This is the central member of a vacuum plate lifter, and its inside is the vacuum reservoir, of at least 12 litres at -0.92 bar. Straps 91.5 mm wide inside slide along it, so it must be 90 mm square outside. Plates welded on its ends close it at 1229 mm either side of the middle. It hangs from two plates welded to its sides 70 to 80 mm from the middle. On each half, two crossarms pull down with 4.9 kN each, at up to 1214 and 1006 mm. Measured from the middle of the top face (across, along), two port bosses with 23.8 mm spigots sit at (0, -25) and (-12, -125), and a G1/4 vacuum switch at (0, 35). A G1/4 drain goes in the middle of the underside. 120 are needed a year.

A closed square section carries the bending and holds the vacuum, so I saw it from hot-finished S460NH tube of a standard size and only drill and tap it. The weakest section is at the port 25 mm from the middle, between the two hanging plates, where a 24 mm hole cuts the tension side. The moment there is 4.9 kN x (1139 + 931) mm = 10.1 kN m. With an 8 mm wall that gives about 203 MPa, 2.3 against the yield of S460NH. EN 13155 wants a lifting attachment to bear twice its load without permanent deformation, and at twice the load the wall sees 406 MPa. That is 51 over the yield of the commoner S355, which would reach only 1.7. A 6 mm wall would see about 254 MPa, a factor of only 1.8 even in S460NH. The price of this steel is that the plates and bosses need a welding procedure qualified for S460; one for S355 doesn't cover it.

The 8 mm wall also gives the two G1/4 threads six turns, so the switch and the drain plug screw straight into the tube. The spigot holes are 24 mm, which leaves 0.2 mm of play for locating the bosses before welding. Inside, 54.6 cm² over 2458 mm makes 13.4 litres.

CAD program (build123d, mm):

```python
"""Beam, of S460NH tube. Its origin is the tube's centre, 45 mm below the middle of the top face; X runs across, Y along and Z up."""

from math import radians, sin, tan
from build123d import *

G14, G12 = (13.16, 1.337), (20.96, 1.814)  # ISO 228 pipe threads G1/4 and G1/2: diameter, pitch
M8 = (8, 1.25)
M12 = (12, 1.75)
LENGTH, BEAM, BEAM_R = 2500, 90, 12
BEAM_WALL = 8
CAP_T = 6
BEAM_END = LENGTH / 2 - CAP_T
END_PLATE_T = 15
TUBE_END = BEAM_END - END_PLATE_T
BOSS_SPIGOT_D = 24
FILTER_AT, FEED_AT, RESERVOIR_SWITCH_AT = (0, -25), (-12, -125), (0, 35)
PZ = (0, 0, 1)
NZ = (0, 0, -1)


def rounded_corner(before, corner, after, radius):
    """Start, middle and end of the arc that rounds a corner."""
    a, b = (before - corner).normalized(), (after - corner).normalized()
    half = radians(a.get_angle(b)) / 2
    reach = radius / tan(half)
    return corner + a * reach, corner + (a + b).normalized() * (radius / sin(half) - radius), corner + b * reach


def outline(corners, plane=Plane.XY):
    """A sketch through corners (x, y) or (x, y, radius)."""
    points = [Vector(*c[:2]) for c in corners]
    turns = [rounded_corner(points[k - 1], p, points[(k + 1) % len(points)], c[2]) if len(c) > 2 and c[2] else (p, p, p)
             for k, (p, c) in enumerate(zip(points, corners))]
    with BuildSketch(plane) as sketch:
        with BuildLine():
            for k, (start, middle, end) in enumerate(turns):
                if (start - turns[k - 1][2]).length > 1e-6:
                    Line(turns[k - 1][2], start)
                if (end - start).length > 1e-6:
                    ThreePointArc(start, middle, end)
        make_face()
    return sketch.sketch


def square_tube(size, wall, radius, plane):
    with BuildSketch(plane) as sketch:
        RectangleRounded(size, size, radius)
        RectangleRounded(size - 2 * wall, size - 2 * wall, radius - wall, mode=Mode.SUBTRACT)
    return sketch.sketch


def hole(at, along, d, depth, **more):
    """A drilled hole; more: sink (countersink diameter) or reamed."""
    return dict(at=at, along=along, d=d, depth=depth, **more)


def tapped(at, along, thread, length, depth=None):
    """A tapped hole; without a depth it goes right through a wall of that length."""
    core = {G14: 11.8, G12: 19, M8: 6.8, M12: 10.2}.get(thread, thread[0] - thread[1])
    return hole(at, along, core, depth or length, thread=thread, length=length, through=depth is None)


def drilled(holes):
    """What the drills, taps and countersinks take out."""
    cuts = []
    for h in holes:
        r, depth = h["d"] / 2, h["depth"]
        side = [(0, -1), (r, -1)]
        if "thread" in h:
            major = h["thread"][0] / 2
            side = [(0, -1), (major, -1)] + ([] if h["through"] else [(major, h["length"]), (r, h["length"])])
            r, depth = (major, depth + 1) if h["through"] else (r, depth)
        if "sink" in h:
            side = [(0, 0), (h["sink"] / 2, 0), (r, h["sink"] / 2 - r)]
        section = outline(side + [(r, depth), (0, depth + 0.6 * r)], Plane.XZ)
        with BuildPart() as cut:
            revolve(section, Axis.Z)
        cuts.append(Plane(h["at"], z_dir=h["along"]) * cut.part)
    return cuts


BEAM_HOLES = [*[hole((x, y, BEAM / 2), NZ, BOSS_SPIGOT_D, BEAM_WALL + 1) for x, y in (FILTER_AT, FEED_AT)],
              tapped((*RESERVOIR_SWITCH_AT, BEAM / 2), NZ, G14, BEAM_WALL),
              tapped((0, 0, -BEAM / 2), PZ, G14, BEAM_WALL)]  # reservoir ports and drain

with BuildPart() as beam:
    extrude(square_tube(BEAM, BEAM_WALL, BEAM_R, Plane.XZ), TUBE_END, both=True)
    add(drilled(BEAM_HOLES), mode=Mode.SUBTRACT)

result = beam.part
```
